A robotic hand's middle finger swivels on a ball held between the palm frame below and this cover above. Datum: ball centre; x to the fingertip, z out of the palm.
- Seat on the frame at z = 4; outer face flush with the neighbours at z = 11. Seams at y = 11 and x = −30.5.
- Frame threads: M2 at (−11.5, ±6.7) and (−27.5, −4); a shared M3 at (−30.5, 11). Holes for 2 mm dowels at (−15.3, ±6.6).
- The ball swivels 20 degrees each way. Its upper flat is at z = 4, the floor of a slot 4.8 wide that flares 25 degrees a side behind the pin; a 2 mm pin rises from it to z = 6.8. The finger's fork sweeps a 9.7 radius; its cheeks stand 11.5 apart and join 11.2 ahead of the ball's centre in 1.5 mm inner rounds, and it bends up to 90 degrees toward +z.
- A tendon in a 1.4 mm liner runs forward at y = 0, z = 8.7. Its conduit ends in an upright steel barrel, 3 × 3.4 mm, at x = −10.2, with up to 275 N thrust.
- The finger carries 8 N at 92 mm.
- Conduits pass beneath, in a dry room. 20 a year.

The plate has to be a cover and the upper bearing of a finger at once. I mill both from one piece of 7075, outer face and tongue first, then the room beneath; at 20 a year no casting pattern pays.

A tongue 3.2 mm wide and 6.5 high reaches over the ball, 0.1 above its flat, and takes the pin in a 2.03 hole. It is narrow so that the ball can swivel round it, and its root widens in 1.5 mm rounds. A 10.6 radius socket clears the fork by 0.9. The root's rounds are small for the fork's sake: with the finger bent 90 degrees, its cheeks would strike 2.5 mm rounds at about 16 degrees of swivel, short of the 20 needed, while 1.5 mm leaves them 0.4 at 20 degrees. The solid root under the barrel, 2.9 high and at least 3.2 wide, still carries its thrust: 275 N, 3.15 above its middle, stress it to about 220 MPa, and 7075-T6 yields near 500.

The tendon's hole opens in a round of 5 mm radius, so the liner meets no edge when the finger bends or spreads. The barrel's hole is open at the top, so the conduit's seat goes in after the plate is on.

Elsewhere a 1.8 mm roof leaves the conduits 5.2 mm above the seat. Two dowels line the tongue up with the lower one; the screws only clamp.

The part in CadQuery (millimetres):

```python
"""Middle plate, drawn in the palm's coordinates: the ball's centre, the brief's datum, lies at (99, 11, 11)."""

import math
import cadquery as cq

AXIS_Z = 11  # knuckles, palm fold and wrist lie at half the palm's thickness
KNUCKLE = (99, 11)
FOLD_ORIGIN, FOLD_HEADING = (20.7, -33), 35
SMALL_PIN_D = 2
RUN = 0.03
LOCATE = 0.01
SCREW = {2: (2.2, 4.1, 2), 3: (3.4, 6, 3)}  # clearance hole, counterbore, head height
BOND = 0.05
SEAT_D = 3
SEAT_L = 3.4
GUIDE_R, LINER_WAY_W = 5, 1.6  # the round over which a liner turns, and the width of its way
PALM_T, SPLIT_Z, SKIN = 22, 15, 1.8  # thickness, joint between frame and plates, floor and roof
EDGE_R, SEAM = 1.5, 0.3
METACARPAL_W, NOSE_X, SOCKET_R = 17, -7.2, 10.6
NOSE_SCREW = (-11.5, 6.7)
NOSE_DOWEL, DOWEL_DEPTH = (-15.3, 6.6), 3.1  # two line a lid's tongue up with the lower one
TONGUE_W, TONGUE_TIP, TONGUE_IN, TONGUE_OUT, TONGUE_ROOT_R = 3.2, 2.4, 4.1, 10.6, 1.5  # the root's rounds stay clear of the bent finger's fork at full swivel
TONGUE_CORD_Z = 8.7
TONGUE_PIN_DEPTH = 2.75
TONGUE_SLOPE_X = -2
TONGUE_SLOPE = 30
TRUMPET_X, ROOF_FLARE_X, TONGUE_SEAT_X = -1.4, -4, -10.2  # where the tendon's hole begins to open all round, and toward the outside; its conduit's seat
CONDUIT_SLOT_X, CONDUIT_SLOT_W = -16.5, 2.1
ROOM_W = 13.8
THROAT_X = -17.4
WALL_V, EAVE_V = 11.3, 9.8
FOLD_GAP = 0.3
RING_BARREL_END_U = 61
CENTRE_SCREW = (68.5, 22)
MIDDLE_SCREW = (71.5, 7)
FAR = 150


def polar(r, angle):
    return r * math.cos(math.radians(angle)), r * math.sin(math.radians(angle))


def fold(u, v):
    """A corner given along (u) and across (v) the palm's hinge."""
    (ux, uy), (vx, vy) = polar(u, FOLD_HEADING), polar(v, FOLD_HEADING + 90)
    return FOLD_ORIGIN[0] + ux + vx, FOLD_ORIGIN[1] + uy + vy


def fold_at_y(y, u):
    """Where a line of constant u crosses y."""
    cos, sin = polar(1, FOLD_HEADING)
    return fold(u, (y - FOLD_ORIGIN[1] - u * sin) / cos)


X, Y = KNUCKLE
HALF = METACARPAL_W / 2
ROOF_Z = PALM_T - SKIN
NOTCH_X, NOTCH_TOP, NOTCH_R = 84, 24.5, 2.4


def slot(x0, x1, width, z0, z1):
    """A slot along the metacarpal between two centres, x from the knuckle."""
    return cq.Workplane("XY", origin=(X + (x0 + x1) / 2, Y, z0)).slot2D(x1 - x0 + width, width).extrude(z1 - z0)


def counterbored(part, points, d):
    """Room for cap screws whose heads sink just below the palm's top."""
    hole, head, height = SCREW[d]
    top = cq.Workplane("XY", origin=(0, 0, PALM_T))
    return part.copyWorkplane(top).pushPoints(points).cboreHole(hole, head, height + 0.1)


def palm_room():
    """Where the conduits fan out, between the screw bosses"""
    height = ROOF_Z - SPLIT_Z
    middle = SPLIT_Z + height / 2
    throat = X + THROAT_X
    points = [
        (CENTRE_SCREW[0] - 4, Y + ROOM_W / 2), (throat, Y + ROOM_W / 2), (throat, Y - ROOM_W / 2),
        (throat - 7, Y - ROOM_W / 2), (74.4, 9.8), (68.5, 9.8), fold(64.5, WALL_V + 1.7)]
    return (
        cq.Workplane("XY", origin=(0, 0, SPLIT_Z))
        .polyline(points).close().extrude(height)
        .edges("|Z").filter(lambda e: e.Center().x > 74.5).fillet(1.6)
        .edges(cq.selectors.NearestToPointSelector((74.4, 9.8, middle))).fillet(2.5)
        .edges(cq.selectors.NearestToPointSelector((68.5, 9.8, middle))).fillet(2)
    )


def palm_top():
    """The plate within its seams, with its rounded edges and the room beneath."""
    far = RING_BARREL_END_U + FOLD_GAP
    eave = fold(far, EAVE_V)
    top = (
        cq.Workplane("XY", origin=(0, 0, SPLIT_Z))
        .moveTo(*eave)
        .lineTo(*fold_at_y(Y - HALF, far))
        .lineTo(X + NOSE_X, Y - HALF)
        .lineTo(X + NOSE_X, Y + HALF)
        .lineTo(NOTCH_X + NOTCH_R, Y + HALF)
        .tangentArcPoint((NOTCH_X, Y + HALF + NOTCH_R), relative=False)
        .lineTo(NOTCH_X, NOTCH_TOP)
        .lineTo(eave[0], NOTCH_TOP)
        .close()
        .extrude(PALM_T - SPLIT_Z)
        .faces(">Z").edges("<Y or %CIRCLE").fillet(EDGE_R)
    )
    # half a seam inside the corners
    inside = (
        cq.Workplane("XY")
        .box(FAR - CENTRE_SCREW[0] - SEAM, CENTRE_SCREW[1] - SEAM, FAR, centered=False)
        .translate((CENTRE_SCREW[0] + SEAM / 2, SEAM / 2, 0))
    )
    return counterbored(top.intersect(inside).cut(palm_room()), [CENTRE_SCREW], 3)


def tongue(lid):
    """The blade above a knuckle ball, with its pin hole, its conduit's seat, and the way of the knuckle's tendon, whose mouth is round wherever the liner bears."""
    z_in, z_out, cord_z = AXIS_Z + TONGUE_IN, AXIS_Z + TONGUE_OUT, AXIS_Z + TONGUE_CORD_Z
    reach = SOCKET_R - TONGUE_ROOT_R + 0.02
    bearing = 180 - math.degrees(math.asin((TONGUE_W / 2 + TONGUE_ROOT_R - 0.01) / reach))
    half = [(-SOCKET_R - 0.5, TONGUE_W), polar(SOCKET_R + 0.5, bearing), polar(reach, bearing)]
    base = cq.Workplane("XY", origin=(X, Y, z_in))
    rounds = base.pushPoints([polar(reach, bearing), polar(reach, -bearing)]).circle(TONGUE_ROOT_R).extrude(z_out - z_in)
    root = base.polyline([*half, *[(x, -y) for x, y in reversed(half)]]).close().extrude(z_out - z_in).cut(rounds)
    blade = slot(-SOCKET_R, TONGUE_TIP - TONGUE_W / 2, TONGUE_W, z_in, z_out)
    lid = lid.union(root.union(blade))

    run, drop = polar(2 * TONGUE_W, TONGUE_SLOPE)
    slope = (
        cq.Workplane("XZ", origin=(X + TONGUE_SLOPE_X, Y, z_out))
        .polyline([(0, 0), (run, 0), (run, -drop)]).close()
        .extrude(TONGUE_W, both=True)
    )
    lid = lid.cut(slope)

    # the conduit's slot and seat
    lid = lid.cut(slot(CONDUIT_SLOT_X + 1, TONGUE_SEAT_X, CONDUIT_SLOT_W, cord_z - 1.1, PALM_T + 1))
    seat = cq.Workplane("XY", origin=(X + TONGUE_SEAT_X, Y, cord_z - SEAT_L / 2)).circle((SEAT_D + BOND) / 2).extrude(2 * SEAT_L)
    lid = lid.cut(seat)

    # the tendon's hole, opening toward +x in a round, over which what runs in it may leave in any direction
    way = cq.Workplane("YZ", origin=(X + TONGUE_SEAT_X, Y, cord_z)).circle(LINER_WAY_W / 2).extrude(TONGUE_TIP - TONGUE_SEAT_X)
    length = TONGUE_TIP - TRUMPET_X + 0.2
    flare = lambda x: LINER_WAY_W / 2 + GUIDE_R - math.sqrt(GUIDE_R**2 - x**2)
    trumpet = (
        cq.Workplane("XY", origin=(X + TRUMPET_X, Y, cord_z))
        .lineTo(length, 0)
        .lineTo(length, flare(length))
        .threePointArc((length / 2, flare(length / 2)), (0, flare(0)))
        .close()
        .revolve(360, (0, 0, 0), (1, 0, 0))
    )
    lid = lid.cut(way).cut(trumpet)

    side = cq.Workplane("XZ", origin=(X + ROOF_FLARE_X, Y, 0))
    roof_w = LINER_WAY_W / 2 - 0.02
    guide = side.center(0, cord_z + LINER_WAY_W / 2 + GUIDE_R).circle(GUIDE_R - 0.02).extrude(2 * roof_w, both=True)
    roof = (
        cq.Workplane("XZ", origin=(X + ROOF_FLARE_X, Y, 0))
        .moveTo(0, cord_z + 0.1)
        .lineTo(TONGUE_TIP - ROOF_FLARE_X, cord_z + 0.1)
        .lineTo(TONGUE_TIP - ROOF_FLARE_X, PALM_T)
        .lineTo(0, PALM_T)
        .close()
        .extrude(roof_w, both=True)
        .cut(guide)
    )
    lid = lid.cut(roof)

    pin = base.circle((SMALL_PIN_D + RUN) / 2).extrude(TONGUE_PIN_DEPTH)
    return lid.cut(pin)


def nose_pair(at):
    return [(X + at[0], Y + way * at[1]) for way in (1, -1)]


def make_middle_plate():
    socket = cq.Workplane("XY", origin=(X, Y, 0)).circle(SOCKET_R).extrude(PALM_T)
    lid = palm_top().cut(socket)
    lid = lid.cut(slot(THROAT_X - 1, CONDUIT_SLOT_X, TONGUE_W, SPLIT_Z, ROOF_Z))
    lid = tongue(lid)
    lid = counterbored(lid, [*nose_pair(NOSE_SCREW), MIDDLE_SCREW], 2)
    dowels = (
        cq.Workplane("XY", origin=(0, 0, SPLIT_Z))
        .pushPoints(nose_pair(NOSE_DOWEL))
        .circle((SMALL_PIN_D + LOCATE) / 2)
        .extrude(DOWEL_DEPTH)
    )
    return lid.cut(dowels)


result = make_middle_plate()
```
